Design the right rear quarter of a drone's body shell; 60 a year. Datum: x outboard from the centre plane, y aft from the lift rotors' centre, z from the chord plane, in mm.

- Left half at x = 0: holes for 3 mm pegs at (y 8, z -34) and (80, 28)
- Middle body at y = -110: 3 mm pegs at x = 76 and 222, z = 4
- Wing root at x = 232, skin 22 up and 10 down
- Spars along x: 12 mm at (y -40, z 5), 8 mm at (45, 3)
- Pusher plate at y = 141: M3 at x = 16, z = ±15. Cooling air leaves at the tail.
- Roof hatch, y -89 to 47, 68 half-width, on 2 mm foam; 6 x 3 magnet at (58, -60); at the aft end its tongue, 12 wide across the centre plane, hooks under the shell 3.55 below the skin
- Power board at z = -30: screws at (35, -76), (35, -59)
- Avionics dampers, 5 mm holes at z = -27: (40, -24), (20, 26)

Loads: 29 N of lift at x = 250 through the spars; half the pusher's 20 N. Outdoors.

So many seats in one curved shell, at 60 a year, point to powder-printed PA12. The piece stands on its centre seam, which makes the spar bores print round.

The skin is 0.8 mm. Ribs at x = 76, 154 and 232 carry the spars in bores of 12.3 and 8.3 mm, with collars 1 mm thick, and pass the lift into the skin. Windows in the ribs leave way for cables and powder. Flanges along the centre and front seams give the epoxy its area.

Two pegs stand out toward the left half. The front seam gets slots of 3.3 x 4.9 mm, which hold the skins flush but let the width float as prints shrink.

The hatch's ledge has a lip turned down beside the magnet, so that opening the hatch doesn't bend it. Four-millimetre bores for threaded inserts sit in 8 mm studs at the tail. A 15 mm outlet and half of a 26 mm central bore let out the air. Hollow stools carry the dampers, and posts the board.

The part in CadQuery (millimetres):

```python
"""Rear body right. Here the chord plane lies at z = 60 and x runs to the drone's left:
the piece is drawn as a left half, then mirrored to negative x."""

import math
import cadquery as cq

CHORD_Z = 60
ROOT_X = 232
REAR_Y = -110
HALF_BODY = [
    (0, -415, 138, -180, 69, 44, 23, 0, 1.6),
    (30, -407, 138, -180, 67, 43, 21, 0, 1.6),
    (55, -388, 136, -178, 61, 41, 14, 0, 1.6),
    (80, -353, 129, -166, 51, 36, 5, 0, 2),
    (100, -306, 119, -146, 43, 30, 1.5, 0, 3.5),
    (120, -261, 111, -122, 35, 23, 0.5, 0, 6),
    (140, -227, 106, -102, 29, 17, 0.5, 0, 7),
    (165, -199, 103, -87, 25, 13, 0.5, 0, 7),
    (200, -171, 103, -78, 22.5, 10.5, 0.5, 0, 7),
    (ROOT_X, -153, 106, -74, 22, 10, 0.5, 0, 7),
]
BODY = [(-row[0], *row[1:]) for row in HALF_BODY[:0:-1]] + HALF_BODY
WASHOUT_PIVOT = 0.7  # share of the chord
SKIN = 0.8
RIB = 0.8
RIM = 5
GAP = 0.3
LEAD_IN = 0.3
PEG_D, PEG_L = 3, 4  # pegs that locate the bonded seams
PEG_FLOAT = 0.8  # each way, in a slot: two prints shrink unlike, so a seam has one round hole at most
REAR_PEGS = [(76, REAR_Y, 64), (222, REAR_Y, 64)]
KEEL_PEGS = {"middle": [(0, -185, 22)], "rear": [(0, 8, 26), (0, 80, 88)]}
SCOOP_R, SCOOP_DEPTH, SCOOP_L = 16, 2.5, 20  # the hollow in the tail's top edge, ahead of the pusher
REAR_HATCH = [(0, -89), (30, -88.5), (51, -87), (64, -80), (68.5, -65), (67, -43), (63, -19), (52, 16), (31, 38), (0, 47)]
LEDGE = 6
LEDGE_T = 1.2
LEDGE_LIP, REAR_LIP_Y = 9, -30  # depth under the roof, and where it ends in the rear opening
GASKET = 1.4
REAR_MAGNET = (58, -60)
MAGNET_D, MAGNET_H, MAGNET_DEPTH = 6, 3, 4.2  # two pairs hold 20 N, against 4.5 N of foam and suction
MAGNET_ROOT = 9  # a seat runs outward at its full width, through the ledge's lip
MAGNET_FLARE = 30  # of the pockets that guide the hatch down; steeper than the roof's 20 degrees of splay
SPARS = {"main": (-40, 65, 12, 11), "rear": (45, 63, 8, 7)}  # y, z, outside, bore
BODY_RIBS = {76: [(-105, -51), (-29, 36), (54, 112)], 154: [(-105, -51), (-29, 36)], ROOT_X: [(-105, -51), (-29, 36)]}
LID = 1.21
MOUNT_Y = 141
MOUNT_HOLE = (16, 15)
OUTLET_D, OUTLET_X, TAIL_BORE = 15, 34, 26  # cooling air leaves at the tail
PILOT = 1.7
POST_D = 5.5
INSERT_D = 4
BOARD_Y = -79
BOARD_Z = 30
BOARD_HOLES = [(35, 3), (35, 20), (-35, 3), (-35, 20)]
BOARD_RESTS = [(11, BOARD_Y + 41), (37, BOARD_Y - 26)]
DAMPER_H = 8
DAMPER_NECK = 5
AVIONICS_Z = 41
AVIONICS_DAMPERS = [(40, -24), (20, 26)]
STOOL_D = 10
PAYLOAD_T = LID


def block(x=(-700, 700), y=(-500, 500), z=(-50, 200)):
    return cq.Solid.makeBox(x[1] - x[0], y[1] - y[0], z[1] - z[0], cq.Vector(x[0], y[0], z[0]))


def pin(d, start, way):
    """A cylinder from start along the vector way."""
    way = cq.Vector(way)
    return cq.Solid.makeCylinder(d / 2, way.Length, cq.Vector(start), way)


def bore(d, mouth, way):
    """A hole from its mouth along the vector way, with a lead-in."""
    r, depth = d / 2, cq.Vector(way).Length
    hole = (
        cq.Workplane("XZ")
        .polyline([(0, -0.2), (r + LEAD_IN + 0.2, -0.2), (r, LEAD_IN), (r, depth), (0, depth)])
        .close()
        .revolve(360, (0, 0), (0, 1))
    )
    return hole.val().moved(cq.Location(cq.Plane(origin=mouth, normal=way)))


def through(rows, s):
    """The row at station s, on curves that pass through the given rows and never overshoot them."""
    def slope(i, c):
        near = rows[max(i - 1, 0):i + 2]
        rates = [(b[c] - a[c]) / (b[0] - a[0]) for a, b in zip(near, near[1:])]
        return 2 * rates[0] * rates[-1] / (rates[0] + rates[-1]) if rates[0] * rates[-1] > 0 else 0

    k = max(i for i in range(len(rows) - 1) if i == 0 or rows[i][0] <= s)
    a, b = rows[k], rows[k + 1]
    h = b[0] - a[0]
    t = (s - a[0]) / h
    return [(1 + 2 * t) * (1 - t) ** 2 * a[c] + t * (1 - t) ** 2 * h * slope(k, c) + t * t * (3 - 2 * t) * b[c] + t * t * (t - 1) * h * slope(k + 1, c)
            for c in range(1, len(a))]


def ordinate(row, y, side):
    """The aerofoil's upper (1) or lower (-1) side: an ellipse up to the crest, a cubic behind it.
    The underside stays full and then rises, which gives a tailless wing the reflex that trims it"""
    nose, tail, crest, height, depth, edge, washout, _ = row
    peak = height if side > 0 else depth
    if y < crest:
        z = peak * math.sqrt(max(1 - ((crest - y) / (crest - nose)) ** 2, 0))
    else:
        v = (y - crest) / (tail - crest)
        z = peak - (peak - edge) * (1.5 * v ** 2 - 0.5 * v ** 3 if side > 0 else v ** 3)
    return side * z + washout * ((y - nose) / (tail - nose) - WASHOUT_PIVOT)


def skin_z(x, y, side):
    return CHORD_Z + ordinate(through(BODY, x), y, side)


def on_skin(x, y, side):
    """The plane that touches the skin there, with z outward."""
    normal = cq.Vector(skin_z(x - 0.5, y, side) - skin_z(x + 0.5, y, side), skin_z(x, y - 0.5, side) - skin_z(x, y + 0.5, side), 1) * side
    return cq.Plane(origin=(x, y, skin_z(x, y, side)), xDir=(normal.z, 0, -normal.x), normal=normal)


def section(rows, s, wall=0):
    """The aerofoil at station s, in the YZ plane; with wall, the room inside it."""
    def spot(station, t):
        row = through(rows, station)
        y = row[0] + (row[1] - row[0]) * (1 - math.cos(t * math.pi / 2))
        return cq.Vector(0, y, ordinate(row, y, 1 if t > 0 else -1))

    nose, tail, *_, solid = through(rows, s)
    last = math.acos(solid / (tail - nose)) * 2 / math.pi if wall else 1
    points = []
    for t in (last * k / 16 for k in range(-16, 17)):
        point = spot(s, t)
        if wall:
            along = (spot(s, t + 0.002) - spot(s, t - 0.002)).normalized()
            inward = cq.Vector(0, along.z, -along.y)
            point = point + inward * (wall * math.hypot(1, (spot(s + 0.5, t) - spot(s - 0.5, t)).dot(inward)))
        points.append(point)
    return cq.Wire.assembleEdges([cq.Edge.makeSpline(points, parameters=list(range(33))), cq.Edge.makeLine(points[-1], points[0])])


def hull(wall=0):
    return cq.Solid.makeLoft([section(BODY, x, wall).moved(cq.Location(cq.Vector(x, 0, CHORD_Z))) for x in range(-238, 239, 14)])


INSIDE = hull(SKIN)
ROOF = INSIDE.intersect(block((-75, 75), (-315, 56), (75, 140))).clean().Solids()[0]


def window(a, b, rim):
    """An upright window between the plan points a and b, which keeps rim from the skin and has round ends."""
    way = (b - a).normalized()
    bulge = [min(0.3 * (skin_z(p.x, p.y, 1) - skin_z(p.x, p.y, -1) - 2 * rim), 6) for p in (a, b)]
    start, end = a + way * bulge[0], b - way * bulge[1]
    plan = [start + (end - start) * (k / 10) for k in range(11)]
    upper, lower = ([cq.Vector(p.x, p.y, skin_z(p.x, p.y, side) - side * rim) for p in plan] for side in (1, -1))
    return cq.Wire.assembleEdges([
        cq.Edge.makeSpline(upper),
        cq.Edge.makeThreePointArc(upper[-1], cq.Vector(b.x, b.y, (upper[-1].z + lower[-1].z) / 2), lower[-1]),
        cq.Edge.makeSpline(lower[::-1]),
        cq.Edge.makeThreePointArc(lower[0], cq.Vector(a.x, a.y, (upper[0].z + lower[0].z) / 2), upper[0]),
    ])


def rib(a, b, spans, thick=RIB, rim=RIM):
    """An upright plate from a to b, with a window over each span: in y, or in x where it runs straight across."""
    a, b = cq.Vector(a), cq.Vector(b)
    along = (lambda v: (v - a.x) / (b.x - a.x)) if a.y == b.y else (lambda v: (v - a.y) / (b.y - a.y))
    up, across = cq.Vector(0, 0, 140), (b - a).cross(cq.Vector(0, 0, 1)).normalized() * thick
    outline = cq.Wire.makePolygon([a, b, b + up, a + up], close=True)
    windows = [window(a + (b - a) * along(u), a + (b - a) * along(v), rim) for u, v in spans]
    return cq.Solid.extrudeLinear(outline, windows, across).translate(across * -0.5)


def pegs(points):
    """Pegs with a pointed lead-in that stand out of a seam's face, along x."""
    way = cq.Vector(1, 0, 0)
    return [pin(PEG_D, cq.Vector(p) - way * 0.5, way * (PEG_L - 0.5))
            .fuse(cq.Solid.makeCone(PEG_D / 2, PEG_D / 2 - 0.6, 1, cq.Vector(p) + way * (PEG_L - 1), way))
            .clean()
            for p in points]


def posts(points, top, d=POST_D):
    return [pin(d, (x, y, 0), (0, 0, top)) for x, y in points]


def pilots(points, top, depth=6):
    return [bore(PILOT, (x, y, top), (0, 0, -depth)) for x, y in points]


def spar_seats(x0, x1, diameters, shape=pin):
    return [shape(d, (x0, y, z), (x1 - x0, 0, 0)) for (y, z, *_), d in zip(SPARS.values(), diameters)]


SPAR_HOLES = [spar[2] + GAP for spar in SPARS.values()]


def hatch_prism(half, inset):
    """The hatch's outline, inset, as an upright prism through the roof."""
    ends = [cq.Vector(1, 0, 0), cq.Vector(-1, 0, 0)]
    edge = cq.Edge.makeSpline([cq.Vector(x, y, 88) for x, y in half], tangents=ends, scale=False)
    left = [edge.positionAt(k / 22) + cq.Vector(0, 0, inset).cross(edge.tangentAt(k / 22)) for k in range(23)]
    side = cq.Edge.makeSpline(left, tangents=ends, scale=False)
    return cq.Solid.extrudeLinear(cq.Wire.assembleEdges([side, side.mirror("YZ")]), [], cq.Vector(0, 0, 50))


def under_roof(depth):
    """All that lies deeper than this below the inside of the roof."""
    return ROOF.translate(cq.Vector(0, 0, -depth))


def ledge(half):
    return hatch_prism(half, -1).cut(under_roof(GASKET + LEDGE_T)).clean()


def ledge_lip(half):
    """The ledge's inner edge, turned down so that the magnets' seats don't lift"""
    return hatch_prism(half, LEDGE - RIB).cut(under_roof(LEDGE_LIP)).clean()


def hatchway(half):
    return [hatch_prism(half, 0).cut(under_roof(GASKET)).clean(), hatch_prism(half, LEDGE)]


def magnet_seats(spots):
    """On the ledge: the bosses, and what is cut from them: a funnel for the hatch's boss, and the magnet's seat."""
    frames = [on_skin(x, y, 1) for x, y in spots]
    top, floor, deep = SKIN + GASKET + 0.4, MAGNET_D / 2 + 1.6, MAGNET_DEPTH - 1.5
    funnel = cq.Solid.makeCone(floor, floor + deep * math.tan(math.radians(MAGNET_FLARE)), deep,
                               cq.Vector(0, 0, -MAGNET_DEPTH), cq.Vector(0, 0, 1))
    seat = pin(MAGNET_D + 0.1, (0, 0, -2), (0, 0, 2 - MAGNET_DEPTH - MAGNET_H))
    r = (MAGNET_D + 7) / 2
    boss = (
        cq.Workplane("XY", origin=(0, 0, -top))
        .moveTo(0, -r)
        .lineTo(MAGNET_ROOT, -r)
        .lineTo(MAGNET_ROOT, r)
        .lineTo(0, r)
        .threePointArc((-r, 0), (0, -r))
        .close()
        .extrude(top - MAGNET_DEPTH - MAGNET_H - 1)
        .val()
    )
    return ([boss.moved(cq.Location(f)) for f in frames],
            [cut.moved(cq.Location(f)) for f in frames for cut in (funnel, seat)])


BOARD_SCREWS = [(x, BOARD_Y + y) for x, y in BOARD_HOLES]


def rear_flange():
    return rib((-80, REAR_Y), (240, REAR_Y), [(-71, 71), (81, 216)], 2 * RIB)


def keel():
    """The flanges of the centre seam: along the belly, round the tail, and between the hatches."""
    plate = rib((0, -260), (0, 140), [(-250, 133)], 2 * RIB).cut(block(y=(-300, REAR_Y - 10), z=(70, 200)), block(y=(REAR_Y + 15, 52), z=(70, 200)))
    return [*plate.Solids(), *(pin(9, (-RIB, y, z), (2 * RIB, 0, 0)) for spots in KEEL_PEGS.values() for _, y, z in spots)]


def damper_stool(x, y):
    """Stands on the floor; a damping ball buttons into its top, and the powder leaves at both sides"""
    top = AVIONICS_Z - DAMPER_H
    return pin(STOOL_D, (x, y, 0), (0, 0, top)).cut(
        pin(STOOL_D - 2 * RIB, (x, y, 0), (0, 0, top - PAYLOAD_T)),
        block((x - STOOL_D, x + STOOL_D), (y - 2, y + 2), (0, top - PAYLOAD_T - 1)),
        pin(DAMPER_NECK, (x, y, 0), (0, 0, top + 1)),
    ).clean()


def tail_scoop(wall=0):
    """The hollow in the tail's top edge, which runs out ahead; with wall, the skin under it."""
    tail = HALF_BODY[0][2]
    deepest = cq.Vector(0, tail, skin_z(0, tail, 1) - SCOOP_DEPTH)
    end = cq.Vector(0, tail - SCOOP_L, skin_z(0, tail - SCOOP_L, 1))
    way = (end - deepest).normalized()
    return pin(2 * (SCOOP_R + wall), deepest - way * 6 + way.cross(cq.Vector(1, 0, 0)) * SCOOP_R, way * (2 * SCOOP_L))


def rear_half():
    bosses, pockets = magnet_seats([REAR_MAGNET])
    mount = [(MOUNT_HOLE[0], MOUNT_Y, CHORD_Z + side * MOUNT_HOLE[1]) for side in (1, -1)]
    studs = [pin(8, p, (0, -9, 0)) for p in mount]

    room = INSIDE.intersect(block((-3, ROOT_X + 3), (REAR_Y - 3, 500))).clean()
    room = room.cut(
        rear_flange(), *keel(), ledge(REAR_HATCH),
        *(rib((x, REAR_Y), (x, 140), spans, 2 * RIB if x == ROOT_X else RIB) for x, spans in BODY_RIBS.items()),
        *(seat for x in BODY_RIBS for seat in spar_seats(x - 4, x + 0.2, [d + 2 for d in SPAR_HOLES])),
        *posts(BOARD_SCREWS[:2], BOARD_Z), *posts(BOARD_RESTS, BOARD_Z, 4),
        *(damper_stool(*p) for p in AVIONICS_DAMPERS), tail_scoop(1),
    ).clean()
    room = room.cut(ledge_lip(REAR_HATCH).cut(block(y=(REAR_LIP_Y, 500))).clean()).clean()

    body = hull().intersect(block((0, ROOT_X), (REAR_Y, 500))).clean()
    body = body.cut(*room.Solids()).clean()
    body = body.cut(*hatchway(REAR_HATCH)).clean()
    body = body.fuse(*bosses, *studs).clean()
    return body.cut(
        *pockets, *spar_seats(ROOT_X, 1, SPAR_HOLES, bore), *pilots(BOARD_SCREWS[:2], BOARD_Z), tail_scoop(),
        *(bore(INSERT_D, p, (0, -6, 0)) for p in mount),
        pin(TAIL_BORE, (0, MOUNT_Y, CHORD_Z), (0, -14, 0)), pin(OUTLET_D, (OUTLET_X, MOUNT_Y, CHORD_Z), (0, -14, 0)),
    ).clean()


body = rear_half().mirror("YZ").fuse(*pegs(KEEL_PEGS["rear"])).clean()

# each slot holds a peg closely across, and lets it float along
peg_slots = (
    cq.Workplane("XZ", origin=(0, REAR_Y - 1, 0))
    .pushPoints([(-x, z) for x, _, z in REAR_PEGS])
    .slot2D(2 * PEG_FLOAT + PEG_D + GAP, PEG_D + GAP)
    .extrude(-(PEG_L + 1.5))
)

result = cq.Workplane(obj=body).cut(peg_slots)  # the seam's round hole is in the left half
```
